A drone's arm folds on this pin by hand; it should sink slowly when released. 720 a year.

Take y = 0 as the middle of the fork. Its cheeks run from 18 to 21.2 mm on each side. The +y cheek has a 6 H7 bore. The -y cheek has a square window of 12.56 mm with corners of 3.23 mm radius. The arm's root between them is 34 mm wide, bore 6 H7. A friction washer, 12 mm across and 1.5 mm thick, lies on each side of it; the one at -y belongs to this pin and adds a 0.05 mm bond line. The one at +y is bonded in a recess of the root, 0.55 mm deep, and stands out of it by 1 mm, so the root sits in the middle of the fork. Outside the +y cheek come disc springs, 1.5 mm high together, and an M6 lock nut 7 mm high. They pull with about 1,200 N.

Rotor thrust puts about 2 kN across the pin. The friction must not turn the pin, or the nut would lose its setting. Field use, with dew.

The springs must squeeze washers and root against one cheek without bending the other. So the pin floats: its head slides in the square window, and the nut draws everything towards +y, whatever the washers' thickness.

The head is 12.5 mm square and 4.5 mm thick, with 0.06 mm of play. Its flats stop it turning, so the nut stays set. The head's face lies at 17 + 1.5 + 0.05 = 18.55 mm, which leaves 2.65 mm of it in the window.

The shank is 5.97 mm, 0.03 under the bore. In double shear 2 kN gives 2,000 / (2 x 28) = 36 MPa. Bending counts for more. The stiff root bears on the shank near its two ends, say over 4 mm at each, so the lever is 1.6 mm in the cheek, 1.55 across the gap and 2 in the root. That gives 1,000 x 5.15 / 20.9 = 246 MPa, and the springs' pull adds 1,200 / 28 = 43: some 290 MPa in all. Cold-drawn 303 has a proof strength of about 400 MPa, soft bar only half of that, so the order must ask for 400 MPa. It is 50 mm long with 10 mm of M6 thread, which starts at y = 21.45, just outside the cheek, so no thread bears in a bore.

I turn it from cold-drawn 303 stainless, which cuts well and needs no coating on a sliding fit, and mill the head square.

The part in CadQuery (millimetres):

```python
"""Pivot pin. Turned from cold-drawn bar; its thread lies wholly outside the fork.

The pin is drawn along z, which is the fork's +y; z = 0 is the head's inner face, at y = -18.55."""

import cadquery as cq

LEAD_IN = 0.5
PIVOT_D, PIVOT_PLAY = 6, 0.03
PIN_HEAD_W = 12.5
PIN_HEAD_R = 3.2
PIN_HEAD_T = 4.5
PIN_L = 50

pin_head = (
    cq.Workplane("XY")
    .rect(PIN_HEAD_W, PIN_HEAD_W)
    .extrude(-PIN_HEAD_T)
    .edges("|Z")
    .fillet(PIN_HEAD_R)
)

pin = (
    pin_head.faces(">Z")
    .workplane(origin=(0, 0, 0))
    .circle((PIVOT_D - PIVOT_PLAY) / 2)
    .extrude(PIN_L)
    .faces(">Z")
    .edges()
    .chamfer(LEAD_IN)
)

result = pin
```
